Front half of the housing round a 10.1 inch touch screen, on a robot that staff use and wipe down every day. It should look clean, with no screws in front. Origin: the middle of the front face.

- Panel: 235 × 153 × 6 mm, visible area 220 × 139. It lies on a foam ring, 3 mm thick when free, to be squeezed to 2. Four clamps hold it from behind, each by a 2.9 mm tapping screw at ±124, ±45 mm.
- Rear half: meets this part 8 mm behind the face, on an outline of 295 × 205 mm with 38 mm corners. Its edge has a rebate 2.3 mm deep, starting 1.15 mm inside the outline. Six 2.9 mm screws come through it at ±127, ±82 and ±133, 0 mm, and its screw seats lie 12 mm behind the face.

Loads are finger taps. 200 a year, on a small tooling budget.

Hidden screws mean bosses behind the face, and the seam needs a fine lip; a thermoformed sheet gives neither. So I accept a mould, but a simple one: two plates that part at the seam, no slides, and a wide gate on the lower edge. The material is ABS with a 2.5 mm wall, 1.5° of draft and a 6 mm front edge.

The window is 220 × 139 mm at the panel and flares by 15° toward the reader. A rib 1.5 mm thick locates the panel with 0.5 mm of play all round.

The four clamp bosses end 10.5 mm behind the face: wall 2.5, squeezed foam 2, panel 6. Tightening the clamps down on them sets the foam's squeeze. Six longer bosses meet the rear half at 12 mm. The lip, 1.1 mm thick and 2 mm high, enters the rebate with 0.25 mm of play and lines up the halves.

The part in build123d (millimetres):

```python
"""Bezel."""

import math
from build123d import *

SIDES = (-1, 1)  # the robot's right, then its left
CORNERS = [(sx, sy) for sy in SIDES for sx in SIDES]  # the lower pair first
MOULDED_WALL = 2.5
BOSS = {2.9: (2.3, 5.8), 4.2: (3.4, 8.6)}  # for tapping screws: pilot hole, and outside at the tip
HEAD = (295, 205, 38)
HEAD_DRAFT = 1.5
HEAD_EDGE = 6
BEZEL_DEPTH = 8
LIP = 1.1
LIP_H = 2
SCREEN, PANEL, PANEL_T, GASKET_T = (220, 139), (235, 153), 6, 2
PANEL_BACK = MOULDED_WALL + GASKET_T + PANEL_T
PANEL_PLAY, PANEL_RIB, PANEL_RIB_H = 0.5, 1.5, 4.5
PANEL_CLAMPS = [(sx * 124, sy * 45) for sx, sy in CORNERS]
HEAD_SCREWS = [(s * x, y) for x, y in ((127, -82), (133, 0), (127, 82)) for s in SIDES]
HEAD_BOSS = 12


def tan(degrees):
    return math.tan(math.radians(degrees))


def drafted(width, length, corner, height, draft, edge, inset=0, below=0):
    """A rounded block on z = 0 that leans in by draft, with a round top edge. inset gives the room inside a wall, and below carries it on downward."""
    out = below * tan(draft) - inset
    with BuildPart() as block:
        with BuildSketch(Plane.XY.offset(-below)):
            RectangleRounded(width + 2 * out, length + 2 * out, corner + out)
        extrude(amount=height - inset + below, taper=draft)
        fillet(block.edges().group_by(Axis.Z)[-1], edge - inset)
    return block.part


def turned(*outline):
    """A solid of revolution about z from (radius, z) corners."""
    with BuildPart() as solid:
        with BuildSketch(Plane.XZ):
            with BuildLine():
                Polyline(*outline, close=True)
            make_face()
        revolve(axis=Axis.Z)
    return solid.part


def screw_boss(screw, height, depth):
    """It stands on its tip at z = 0. Boss and pilot hole have 0.6 degrees of draft."""
    (pilot, outside), draft = BOSS[screw], tan(0.6)
    mouth = pilot / 2 + 4 * draft
    return turned((mouth, 0), (outside / 2, 0), (outside / 2 + height * draft, height), (0, height), (0, depth), (mouth - depth * draft, depth))


def bezel_form(inset=0, below=0):
    with BuildPart() as form:
        with Locations((0, 0, -BEZEL_DEPTH)):
            add(drafted(*HEAD, BEZEL_DEPTH, HEAD_DRAFT, HEAD_EDGE, inset, below))
    return form.part


def bezel_window():
    with BuildPart() as window:
        with BuildSketch(Plane.XY.offset(-MOULDED_WALL)):
            RectangleRounded(*SCREEN, 2)
        extrude(amount=MOULDED_WALL, taper=-15)
    return window.part


def head_band(outer, inner, depth):
    """A band round the housing's seam, between two insets."""
    with BuildPart() as band:
        with BuildSketch(Plane.XY.offset(-BEZEL_DEPTH)):
            RectangleRounded(HEAD[0] - 2 * outer, HEAD[1] - 2 * outer, HEAD[2] - outer)
            RectangleRounded(HEAD[0] - 2 * inner, HEAD[1] - 2 * inner, HEAD[2] - inner, mode=Mode.SUBTRACT)
        extrude(amount=-depth)
    return band.part


with BuildPart() as bezel:
    add(bezel_form())
    add(bezel_form(MOULDED_WALL, 1), mode=Mode.SUBTRACT)
    add(bezel_window(), mode=Mode.SUBTRACT)
    add(head_band(MOULDED_WALL - LIP, MOULDED_WALL, LIP_H))  # the lip that locates the back
    for grow, draft, mode in ((PANEL_PLAY + PANEL_RIB, HEAD_DRAFT, Mode.ADD), (PANEL_PLAY, -HEAD_DRAFT, Mode.SUBTRACT)):  # the rib that locates the panel
        with BuildSketch(Plane.XY.offset(-MOULDED_WALL).reverse()):
            RectangleRounded(PANEL[0] + 2 * grow, PANEL[1] + 2 * grow, 2 + grow)
        extrude(amount=PANEL_RIB_H, taper=draft, mode=mode)
    for spots, depth in ((HEAD_SCREWS, HEAD_BOSS), (PANEL_CLAMPS, PANEL_BACK)):
        with Locations(*[(x, y, -depth) for x, y in spots]):
            add(screw_boss(2.9, depth - MOULDED_WALL + 0.5, depth - MOULDED_WALL))

result = bezel.part
```
